- Protects a hydraulic holding valve beside a melting furnace from metal splashes and kicks.
- Datum: the middle of the valve's seat, on top of a pedestal 200 mm long and 111 mm wide, whose two ends are bent down with an outer radius of 12 mm.
- Valve: 130 mm long, 60 mm wide, 50 mm high; its adjusters reach 74 mm.
- Hose adaptors leave both long sides at half the valve's height and reach 66 mm from the middle. They must stay accessible.
- Two threaded M6 posts, 80 mm high and 10 mm across flats, stand 82.5 mm from the middle along the length.
- The adjusters are set at commissioning, so the part must come off easily.
- 60 a year.

Hoses occupy both long sides, so only the top and the two ends can be closed. That is a plain bridge: one strip of sheet, 111 mm wide like the pedestal, with two bends.

The top rests on the posts at 80 mm, which leaves 6 mm over the adjusters. The ends come down to 1 mm above the level of the pedestal's top, about 4 mm clear of its rounded edges, so the posts carry the cover and it can't rattle on the paint. Its length is 200 mm outside. Inside, the posts are about 10 mm from the end walls.

Sheet steel DC01, 2 mm thick, takes a splash or a boot where plastic would melt. It is cut by laser, folded on the brake and painted. Two 6.6 mm holes in the top take one screw each, so two screws free the cover for setting the valve.

The model, in FreeCAD:

```python
"""Valve cover, drawn where it stands beside the furnace.

z = 0 is the floor; the middle of the valve's seat is at (-664.5, 890, 115), and the length runs along y.
"""

import FreeCAD as App
import Part
from FreeCAD import Vector

SHEET_T = 2
PEDESTAL_X = (-720, -609)
PEDESTAL_Y = (790, 990)
PEDESTAL_Z = 115
VALVE_COVER_SPACER = 80


def spread(count, pitch, middle=0):
    return [middle + (k - (count - 1) / 2) * pitch for k in range(count)]


def rounded(x, y, z, radius):
    """A box between pairs of limits, with its two top edges along x round."""
    box = Part.makeBox(x[1] - x[0], y[1] - y[0], z[1] - z[0], Vector(x[0], y[0], z[0]))
    edges = [e for e in box.Edges if e.BoundBox.ZMin > z[1] - 0.01 and e.BoundBox.XLength > 1]
    return box.makeFillet(radius, edges)


CLEAR = {3: 3.4, 4: 4.5, 5: 5.5, 6: 6.6, 8: 9, 10: 11, 12: 13.5, 16: 17.5}
HOLDING = Vector(sum(PEDESTAL_X) / 2, sum(PEDESTAL_Y) / 2, PEDESTAL_Z)
VALVE_COVER_STUDS = [Vector(0, y, 0) for y in spread(2, 165)]
low = PEDESTAL_Z + 1
high = PEDESTAL_Z + VALVE_COVER_SPACER + SHEET_T
thick = SHEET_T

# Folded sheet, open at the bottom and along both long sides
outer = rounded(PEDESTAL_X, PEDESTAL_Y, (low, high), 2 * thick)
inner = rounded(PEDESTAL_X, (PEDESTAL_Y[0] + thick, PEDESTAL_Y[1] - thick), (low, high - thick), thick)
part = outer.cut(inner)

# Stud holes through the top
for seat in VALVE_COVER_STUDS:
    part = part.cut(Part.makeCylinder(CLEAR[6] / 2, 160, HOLDING + seat + Vector(0, 0, -60)))

result = part
Part.show(result)
```
